The clamp at the hips of a worn back support needs a cover, so that clothes and fingers stay off its ten middle screws. Datum: the clamp block's middle, x right, y up, z rearward from the front face of the spring stacks.

- It seats on finger ends at z = 23, with M3 threads 11 mm deep at (±32, ±13).
- Ten screw heads at x = 0, ±16 and ±32, y = ±5 reach z = 20.6, or 22.4 over the deepest stacks.
- Six channels, 11.3 mm wide, at x = ±8, ±24 and ±40, open downward at the block's lower edge, y = -16. Close them as far as possible.
- The springs leave upward at y = 16 and fill z = 0 to 12.6, or to 14.4 in the deepest stacks. Nothing may touch them.
- It must lift out rearward between two neighbours 91.4 mm apart.
- It carries no load but knocks. Ten a year.

Ten covers a year do not pay for a mould, so this is printed from PA12 powder. That also allows two lips of different depth on one plate.

The plate is 90 × 37 × 2.5 mm and passes between the neighbours with 0.7 mm on each side. Its outer edge is rounded by 0.8 mm, because clothes rub on it. Four countersunk M3 screws lie flush.

The lower lip is 2 mm thick and reaches 22.5 mm forward, 0.5 mm below the block's lower edge, to shut the channels. The upper lip is only 7 mm deep: it ends at z = 16, which leaves 1.6 mm over the deepest stack.

Both lips are 82 mm long and stop where the plate's corner radii begin. The four inner channels are closed, but the outer two stay open over their last 4.6 mm. I accept that gap.

The part in CadQuery (millimetres):

```python
"""Hip cover. Its lower lip closes the channels under the springs' feet, but for the ends of the outer two.

z = 0 is the plate's front face, which seats at the brief's z = 23; x and y are the brief's.
"""

import cadquery as cq

SIDES = -1, 1
BACK_PITCH = 16
BACK_GAPS = [(i - 3) * BACK_PITCH for i in range(7)]
THREAD = {3: (0.5, 2.5, 3.4), 4: (0.7, 3.3, 4.5), 5: (0.8, 4.2, 5.5)}
SUNK_HEAD = {3: (6.72, 1.86, 2), 4: (8.96, 2.48, 2.5)}  # ISO 10642
BLOCK_REAR = 23
HIP_COVER_SCREWS = [(x, s * 13) for x in BACK_GAPS[1::4] for s in SIDES]
HIP_COVER_W, HIP_COVER_H, COVER_T = 90, 37, 2.5  # it lifts out between its two neighbours
UPWARD = (True, True, False)


lips, lip_t = {-1: BLOCK_REAR - 0.5, 1: 7}, 2
cover = (
    cq.Workplane("XY")
    .box(HIP_COVER_W, HIP_COVER_H, COVER_T, centered=UPWARD)
    .edges("|Z")
    .fillet(4)
    .faces(">Z")
    .edges()
    .fillet(0.8)
)
for s, lip in lips.items():
    cover = cover.union(
        cq.Workplane("XY", origin=(0, s * (HIP_COVER_H - lip_t) / 2, -lip))
        .box(HIP_COVER_W - 8, lip_t, lip, centered=UPWARD)
    )

result = (
    cover.faces(">Z")
    .workplane(origin=(0, 0, COVER_T))
    .pushPoints(HIP_COVER_SCREWS)
    .cskHole(THREAD[3][2], SUNK_HEAD[3][0], 90)
)
```
